Design the stem that holds down a drilling machine's column clamp. It stands upright on top of the fixed inner column; heights are from its foot.
- The inner column offers an M60x2 thread from 5 to 60 mm.
- A lever with a 64 mm hole surrounds the stem from 227 to 254 mm. Through a washer of 60.5 mm bore, whose top is at 264, it pushes upward. The clamp gives 22 kN, and the lever raises that by 176/93 to 41.6 kN.
- The height at which the washer is held must be adjustable.
- Four 4 mm² wires in a sleeve rise through the stem to a slip ring.
- The slip ring's core sits on the top at 299 mm. It has a spigot of 35.95 mm, 16 mm long, and must not turn.
- 120 a year are needed. The place is dry and under a cover.

The wires need a way through the middle, so I start from bright hollow bar in C45, 60 mm outside with a 34 mm bore. Only threads, grooves and the upper seat are left to turn.

The weakest section is the groove at the end of a thread, 57 mm across. It carries 41.6 kN / 1640 mm² = 25 MPa, so the cable's room costs no strength that matters.

Both ends have M60x2. The lower thread fills the one in the inner column. The upper one starts at 254 mm, 10 mm below the washer's top, so two slotted nuts can always be drawn down on the washer and locked against each other.

At the top the bore widens to 36 mm for 18 mm. That is 2 mm deeper than the spigot, so the slip ring rests on the rim and not on the spigot's end. An M6 set screw, 7 mm under the rim, keeps the core from turning.

The model, in FreeCAD:

```python
"""Clamp stem."""

import FreeCAD as App
import Part
from FreeCAD import Vector

LEAD_IN = 1
STEM_L = 299
SLIP_RING_SEAT, SLIP_RING_SCREW = 36, 7  # the bore in the stem's top, and its set screw's depth under the rim


def lead_in(d, z, size=LEAD_IN):
    """The countersink at a bore's mouth."""
    return Part.makeCone(d / 2, d / 2 + size, size, Vector(0, 0, z - size))


def thread_relief(d, pitch, shoulder, way):
    """DIN 76: the groove in which a thread ends, on that side of its shoulder."""
    width = 2 * pitch
    base = Vector(0, 0, min(shoulder, shoulder + way * width))
    core = Part.makeCylinder(d / 2 - 0.75 * pitch, width, base)
    return Part.makeCylinder(d / 2 + 1, width, base).cut(core)


stem = Part.makeCylinder(60 / 2, STEM_L)
stem = stem.makeChamfer(1.5, [e for e in stem.Edges if isinstance(e.Curve, Part.Circle)])
stem = stem.cut(thread_relief(60, 2, 62, 1))
stem = stem.cut(thread_relief(60, 2, 254, -1))

stem = stem.cut(Part.makeCylinder(34 / 2, STEM_L))
stem = stem.cut(Part.makeCylinder(SLIP_RING_SEAT / 2, 18, Vector(0, 0, STEM_L - 18)))
stem = stem.cut(lead_in(SLIP_RING_SEAT, STEM_L))

# the set screw's hole, through the +X wall only
stem = stem.cut(Part.makeCylinder(6 / 2, 60 / 2 + 1, Vector(0, 0, STEM_L - SLIP_RING_SCREW), Vector(1, 0, 0)))

result = stem
Part.show(result)
```
